- Holds an idler pulley's lower bearing at the right height over a flat aluminium plate, so that its belt runs in line. 1,000 a year.
- Height from the plate to the bearing: 4.2 mm.
- Slips over a fixed axle, 3.99 mm in diameter, that stands square out of the plate.
- Bearing: bore 4, inner ring 5.6 across and still, outer ring 9 across and turning.
- Pulley: its flange, 16 across, turns in the same plane as the bearing's lower face.
- Only light loads along the axle; the belt's pull goes into the axle itself.
- Clean, dry air.

Only the still inner ring may be touched. The top therefore ends in a nose 5.5 mm across, just inside the ring's 5.6, and 0.7 mm high, which keeps everything else that far below the turning ring and flange.

Under the nose the body is 9 mm across, and it stands on a foot 12 mm across and 1 mm thick. A wide foot on a part only 4.2 mm high seats squarely on the plate. The bore is 4.1 mm, so the foot and not the axle decides how it sits.

It is turned and drilled from 303 bar, with the foot faced in a second chucking, because the distance between the two end faces is the one size that matters. Stainless steel needs no coating that could change it.

CAD program (FreeCAD, mm):

```python
"""Idler spacer."""

import FreeCAD as App
import Part
from FreeCAD import Vector

BELT_W = 6
BELT_X = 13
PULLEY_W = 7
FLANGE_T = 0.8
PULLEY_X = BELT_X - (PULLEY_W - BELT_W) / 2 - FLANGE_T
AXLE_D = 4
IDLER_SPACER = ((12, 1), (9, 3.5), 5.5)  # foot and waist, each its width and its top's height above the plate, then the nose's width
BASE_T = 7.5

(foot, foot_h), (waist, waist_h), nose = IDLER_SPACER
height, r = PULLEY_X - BASE_T, (AXLE_D + 0.1) / 2

body = Part.makeCylinder(foot / 2, foot_h).multiFuse([
    Part.makeCylinder(waist / 2, waist_h - foot_h, Vector(0, 0, foot_h)),
    Part.makeCylinder(nose / 2, height - waist_h, Vector(0, 0, waist_h)),
])
bore = Part.makeCylinder(r, height + 2, Vector(0, 0, -1))

result = body.cut(bore).removeSplitter()
Part.show(result)
```
